Job: pass a finger's push through the side wall of a small drone to a switch on its circuit board. Distances x from the body's centre line, heights z from the floor, in mm.

- Wall: inner face x 15.9 at z 14.9, leaning in to x 15.77 at z 17.2; outer face x 17.3. Its notch is 8.2 wide, with its top at z 16.0, and is open below until the belly cover, which goes on after the board, closes it up to z 13.8.
- Switch: body 3.5 wide and 1.35 high, standing on the board's top at z 13.6, front at x 13.9. Plunger tip at x 14.55, travel 0.25, force 3 N.
- The board's edge is at x 14.7.
- A rail crosses behind the wall at x 14.2, z 16.2 to 17.4.
- The button goes in from below, before the board comes up with its switch. After that nothing may fall out or jam.
- A hard push must not break the switch.
- No room for a spring or a fastener.
- 500,000 a year.

With no fastener allowed, the button has to be captive by its shape. It is a small PC-ABS moulding: a cap, 8 x 2 mm, on a flange 10.4 mm wide and 1 mm thick. The flange can't pass the notch, and the rail behind keeps it at the wall.

The cap stands 0.45 mm proud. That is 0.2 mm of play plus the switch's 0.25 mm, so at full travel it lies flush and the wall takes the rest of the finger's push. The switch's own plunger returns it.

A cap this wide would tilt when pushed at one end. A hood behind it therefore slides over the switch's body with 0.1 mm of clearance and keeps it square. The hood is open below, where the switch comes up.

The flange's lower inner edge is ramped by 0.55 mm. The rising plunger pushes the cap outward on that ramp, which also adds to the 0.1 mm by which the flange clears the board.

CAD program (OpenSCAD, mm):

```openscad
// Power button.
// +z points out through the flank, from the flange's outer face; +y is up.
// The origin lies at the brief's x 15.75, z 14.9. Pressed home it lies flush,
// so that the wall takes the finger.

$fn = 96;
eps = 0.01;

DRAFT = 1.0;
FIT = 0.1;  // play between mouldings
LEAD_IN = 0.3;
BUTTON_W = 8;
BUTTON_H = 2;
BUTTON_L = 2;
BUTTON_R = 0.5;
BUTTON_CHAMFER = 0.2;
BUTTON_WALL = 1;
HOOD_L = 2.9;
FLANGE_W = BUTTON_W + 2.4;
FLANGE_LOW = -1.2;
FLANGE_HIGH = 2.3;
FLANGE_RAMP = 0.55;
FLANGE_R = 0.4;
SWITCH_W = 3.5;
SWITCH_H = 1.35;
BELLY_TOP = 12.8;
BOSS_Z = BELLY_TOP;
BOARD_Z = BOSS_Z;
BOARD_T = 0.8;
BOARD_TOP = BOARD_Z + BOARD_T;
PORT_Z = BOARD_TOP + 1.3;  // height of the cap's middle above the floor

module rounded_rectangle(w, h, r) {
    offset(r = r) square([w - 2 * r, h - 2 * r], center = true);
}

module flange() {
    difference() {
        // the flange stands between the wall and a rail
        mirror([0, 0, 1])
            linear_extrude(BUTTON_WALL)
                translate([0, (FLANGE_LOW + FLANGE_HIGH) / 2])
                    rounded_rectangle(FLANGE_W, FLANGE_HIGH - FLANGE_LOW, FLANGE_R);
        // a ramp, on which the rising plunger pushes the cap out, and which clears the board's edge
        rotate([90, 0, 90])
            linear_extrude(FLANGE_W + 2 * eps, center = true)
                polygon([
                    [FLANGE_LOW - eps, -BUTTON_WALL - eps],
                    [FLANGE_LOW + FLANGE_RAMP + eps, -BUTTON_WALL - eps],
                    [FLANGE_LOW - eps, FLANGE_RAMP - BUTTON_WALL + eps]
                ]);
    }
}

module cap() {
    chamfer_z = BUTTON_L - BUTTON_CHAMFER * cos(DRAFT);
    chamfer_r = BUTTON_R - chamfer_z * tan(DRAFT);
    top_r = BUTTON_R - BUTTON_L * tan(DRAFT) - BUTTON_CHAMFER;
    hull()
        for (x = [-1, 1], y = [-1, 1])
            translate([x * (BUTTON_W / 2 - BUTTON_R), y * (BUTTON_H / 2 - BUTTON_R), 0]) {
                cylinder(h = chamfer_z, r1 = BUTTON_R, r2 = chamfer_r);
                translate([0, 0, chamfer_z])
                    cylinder(h = BUTTON_L - chamfer_z, r1 = chamfer_r, r2 = top_r);
            }
}

// A hood slides on the switch's body and keeps the cap square; it is open below, where the board comes up
module hood() {
    top = BOARD_TOP + SWITCH_H + FIT - PORT_Z;
    half = SWITCH_W / 2 + FIT;
    side = [
        [half, top],
        [half, top - 0.7],
        [half + LEAD_IN, top - 1],
        [half + BUTTON_WALL, top - 1],
        [half + BUTTON_WALL, top + BUTTON_WALL]
    ];
    translate([0, 0, -BUTTON_WALL])
        mirror([0, 0, 1])
            linear_extrude(HOOD_L)
                polygon(concat(side, [for (i = [len(side) - 1 : -1 : 0]) [-side[i][0], side[i][1]]]));
}

module power_button() {
    union() {
        flange();
        cap();
        hood();
    }
}

power_button();
```
